We need the door over three AA cells in the back of a toy for children from three up, 100,000 a year. Taking the middle of the recess's lower edge as datum, the recess is 48.7 mm wide, 58.8 mm high and 1.6 mm deep, with an 8.3 mm wide tongue running 7.5 mm further down; behind its upper edge are two pockets, 6.6 mm wide, centred 11 mm either side of the middle, reaching 1.25 mm above that edge and from 0.2 to 1.8 mm below the recess floor. That floor is open over the cells and, across the width of each pocket, right up to the upper edge. An M2.5 screw, 3.65 mm below the datum, runs into a nut in the body; its head is 5 mm across and 2.1 mm high, its shank is waisted to 1.8 mm, and it must stay in the open door, while the cells, up to 14.5 mm thick and 14.9 mm apart, have their axes 7.7 mm below the recess floor.

The door must close the recess and keep its screw. I mould it in ABS as a 1.6 mm plate, 48.4 × 58.5 mm plus the tongue, with 0.15 mm of play all round.

Two hooks, 6 mm wide, reach 1.2 mm past the upper edge and catch in the body's pockets, so one screw at the bottom is enough. The screw's hole is 2.1 mm: its 2.5 mm thread forms its way through once and then can't fall back out, while the 1.8 mm waist turns freely.

The head sits on the plate's outer face, inside a collar 2.1 mm high that shields it. Two ribs, 1.2 mm thick and 2.6 mm high, stiffen the plate. They stand over the valleys between the cells, where there is room for them. Four low ribs outside, 0.5 mm high, give a thumb some grip.

The part in FreeCAD (millimetres):

```python
"""Battery door, drawn in its place in the toy: x runs across, y out of the back, z up.

The brief's datum lies at x = 0, z = 99.45, and the recess floor at y = 29.2.
"""

import math
import FreeCAD as App
import Part
from FreeCAD import Vector

THIN = 1.6  # the door's plate
DRAFT = 1.0
CELL_PITCH = 14.9
BAY_X = 22.8
BAY_Z = (101, 156.5)
PACK_BACK = 30.8
DOOR_LAP = 1.4
DOOR_SCREW_Z = 95.8
DOOR_TAB = 8
DOOR_HOOK_X = 11
DOOR_HOOK = 6
DOOR_CORNER = 1
DOOR_HOLE_D = 2.1
DOOR_HOOK_SIDE = [(0.5, 0.2), (-1.4, 0.2), (-1.4, 2.8), (-0.7, 2.8), (-0.3, 2.3), (-0.3, THIN), (0.5, THIN)]
BACK = Vector(0, 1, 0)


def slope(depth, angle=DRAFT):
    return abs(depth) * math.tan(math.radians(angle))


def both_sides(points):
    """A closed outline from its right half."""
    return [*points, *((-x, y) for x, y in reversed(points) if x)]


def prism(points, way):
    """A closed outline of 3D points, extruded by the vector way."""
    return Part.Face(Part.makePolygon(points + points[:1])).extrude(way)


def slot(length, width, height, centre):
    """A slot along x with round ends, drawn out along y from its centre."""
    r = width / 2
    x = length / 2 - r
    outline = [
        Part.LineSegment(centre + Vector(-x, 0, -r), centre + Vector(x, 0, -r)),
        Part.Arc(centre + Vector(x, 0, -r), centre + Vector(x + r, 0, 0), centre + Vector(x, 0, r)),
        Part.LineSegment(centre + Vector(x, 0, r), centre + Vector(-x, 0, r)),
        Part.Arc(centre + Vector(-x, 0, r), centre + Vector(-x - r, 0, 0), centre + Vector(-x, 0, -r)),
    ]
    return Part.Face(Part.Wire([curve.toShape() for curve in outline])).extrude(BACK * height)


DOOR_Y = PACK_BACK - THIN
DOOR_JOINT = Vector(0, DOOR_Y, DOOR_SCREW_Z)
DOOR = both_sides([(DOOR_TAB / 2 - 0.2, DOOR_SCREW_Z - 3.7), (DOOR_TAB / 2, BAY_Z[0] - DOOR_LAP), (BAY_X + DOOR_LAP, BAY_Z[0] - DOOR_LAP),
                   (BAY_X + DOOR_LAP, BAY_Z[1] + THIN)])

# Two hooks above and a captive screw below hold it
plate = prism([Vector(x, DOOR_Y, z) for x, z in DOOR], BACK * THIN)
corners = [e for e in plate.Edges if abs(e.BoundBox.YLength - THIN) < 0.01]
plate = plate.makeFillet(DOOR_CORNER, corners)

added = []
for x in (-DOOR_HOOK_X, DOOR_HOOK_X):
    side = [Vector(x - DOOR_HOOK / 2, DOOR_Y + y, BAY_Z[1] + z) for y, z in DOOR_HOOK_SIDE]
    added.append(prism(side, Vector(DOOR_HOOK, 0, 0)))

# Two ribs between the cells stiffen it, and a collar shields the screw's head
s = slope(2.6)
for x in (-CELL_PITCH / 2, CELL_PITCH / 2):
    x0, x1 = x - 0.6, x + 0.6
    z0, z1 = BAY_Z[0] + 6, BAY_Z[1] - 6
    added.append(Part.makeWedge(x0 + s, DOOR_Y - 2.6, z0 + s, z0, x0,
                                x1 - s, DOOR_Y, z1 - s, z1, x1))
added.append(Part.makeCone(7.3 / 2, 7.3 / 2 - slope(2.1), 2.1, DOOR_JOINT + BACK * THIN, BACK))
part = plate.multiFuse(added).removeSplitter()

hole_r = DOOR_HOLE_D / 2
part = part.cut(Part.makeCylinder(hole_r, THIN - 0.3, DOOR_JOINT, BACK))
part = part.cut(Part.makeCone(hole_r, hole_r + 0.3, 0.3, DOOR_JOINT + BACK * (THIN - 0.3), BACK))
part = part.cut(Part.makeCone(2.6, 2.65, 3, DOOR_JOINT + BACK * THIN, BACK))

# Grip ribs
grips = [slot(16, 1.2, 0.5, Vector(0, PACK_BACK, BAY_Z[0] + 9 + 3 * (i - 1.5))) for i in range(4)]

result = part.multiFuse(grips).removeSplitter()
Part.show(result)
```
